A tray of sample vials lies under a robot's beam, on two arms. The part between arms and tray is yours. Datum: middle of the tray, top of the arms; Y toward the rear.

- Arms: 9.5 mm wide, centred at X ±57.5, from Y -103 back to a post whose corner fillet starts at Y 169. M3 threads in their tops at Y -80 and 120.
- Each arm has a 5.5 mm hole at Y 165 for a hexagon key; it must stay open.
- Tray: 104 x 216 mm, flat below, with two locating holes 5.8 mm wide and 3.5 mm deep at (-7, -90) and (7, 90). It is lifted off by hand.
- Load: 11 N of tray and vials, plus 20 N from the needle at any vial; sag under 0.2 mm.
- Solvent drips happen.
- 200 a year.

A flat plate across the arms is sufficient. In 2.28 mm aluminium, even a strip only 100 mm wide sags 20 x 115³ / (48 x 69,000 x 99) = 0.09 mm under the needle's push.

The plate is 128 mm wide, just past the arms' outer faces, and runs from Y -112 to 162. That carries the whole tray and ends just short of the key holes.

The four M3 screws into the arms stand 5.5 mm outside the tray's sides. They are countersunk all the same, so that the tray catches on nothing as it is set down; their heads need 1.7 mm of the thickness. Two holes take self-clinching M3 nuts from below. Short cap screws in them serve as locating pins: their 5.5 mm heads, 3 mm high, fit the tray's holes, and the tray lifts straight off.

The blank is laser-cut, countersunk in a jig and tumbled. Powder coating gives it its colour. Solvent drips don't harm the aluminium, but acetone and dichloromethane soften the coat, and nobody wipes them off under the tray or during a night's run. So the coat won't do: the plate must be anodised instead, before the nuts are pressed in.

CAD program (OpenSCAD, mm):

```openscad
// Tray shelf; z = 0 is its upper face, 2.28 above the tops of the arms.

$fn = 96;

BRACKET = 2.28;
CLEARANCE = 3.4;
CLINCH = 4.2;  // self-clinching nuts: hole
TRAY_HANGERS = [170, 285];
TRAY_PINS = [[-7, -90], [7, 90]];

span = TRAY_HANGERS[1] - TRAY_HANGERS[0];
width = span + 13;
ys = [-112, 162];
corner = 5;

screw_d = 3;
screw_length = 8;
pin_screw_length = 4;
SHELF_SCREWS = [for (x = [-span / 2, span / 2], y = [-80, 120]) [x, y]];

eps = 0.01;

module plate() {
    translate([0, 0, -BRACKET])
        linear_extrude(BRACKET)
            offset(r = corner)
                translate([-width / 2 + corner, ys[0] + corner])
                    square([width - 2 * corner, ys[1] - ys[0] - 2 * corner]);
}

// Clearance holes.
module clear() {
    r = CLEARANCE / 2;
    head = 1.12 * screw_d + 0.05;
    rotate_extrude()
        polygon([
            [0, eps], [head, eps], [head, 0], [r, r - head],
            [r, -screw_length], [0, -screw_length]
        ]);
}

// Holes for self-clinching nuts.
module clinch() {
    translate([0, 0, -pin_screw_length])
        cylinder(d = CLINCH, h = pin_screw_length + eps);
}

difference() {
    plate();
    for (p = SHELF_SCREWS) translate(p) clear();
    for (p = TRAY_PINS) translate(p) clinch();
}
```
